- Three small wheels of a belt and gear drive each run on one of these, so 9,000 are needed a year.
- Heights are from the lower end of the wheel's hub.
- Wheel: plastic, bore 3.2 mm, hub 11.6 mm long, turns freely and must not come off.
- Seat: a drilled 3.0 mm hole in glass-filled plastic, its face at −0.1 mm, at least 9 mm deep. The part stays fixed in it.
- Load: belt pull with pretension, 15 N sideways at 9 mm.
- A cover's inner face lies at 14.8 mm.
- The wheel has to come off again for a new belt.
- Runs dry, for a turn or two at a time.

A wheel that must come off again wants a plain pin with a clip. I make it from 303 stainless bar, which turns well and does not rust without oil.

The diameter is 3.03 mm: 0.03 mm over the seat's hole, for a press fit, and 0.17 mm under the wheel's bore. The 15 N belt pull, 9.1 mm from the seat, gives 137 N mm there. On a section modulus of 2.73 mm³ that is 50 MPa, well within what the steel bears.

It goes 8.9 mm into the seat, nearly three times its diameter, and ends at 13.6 mm, which is 1.2 mm short of the cover.

A groove 2.3 mm across and 0.7 mm wide, starting at 11.7 mm, takes a standard DIN 6799 clip. Between clip and seat the hub has 0.2 to 0.3 mm of end play. The groove is outside the loaded length, so it does not weaken the pin. Both ends have a 0.3 mm chamfer, to start the press fit and to lead the wheel on.

CAD program (CadQuery, mm):

```python
"""Axle. The end that is pressed in is knurled; the knurl is not drawn."""

import cadquery as cq

HUB_L = 11.6

AXLE_D, AXLE_ENDS, AXLE_GROOVE = 3.03, (-9, HUB_L + 2), (2.3, HUB_L + 0.1, 0.7)  # groove for DIN 6799 2.3


def groove(d, z, width):
    return cq.Workplane("XY", origin=(0, 0, z)).circle(d / 2 + 2).circle(d / 2).extrude(width)


axle = (
    cq.Workplane("XY", origin=(0, 0, AXLE_ENDS[0]))
    .circle(AXLE_D / 2)
    .extrude(AXLE_ENDS[1] - AXLE_ENDS[0])
    .edges("%CIRCLE")
    .chamfer(0.3)
    .cut(groove(*AXLE_GROOVE))
)

result = axle
```
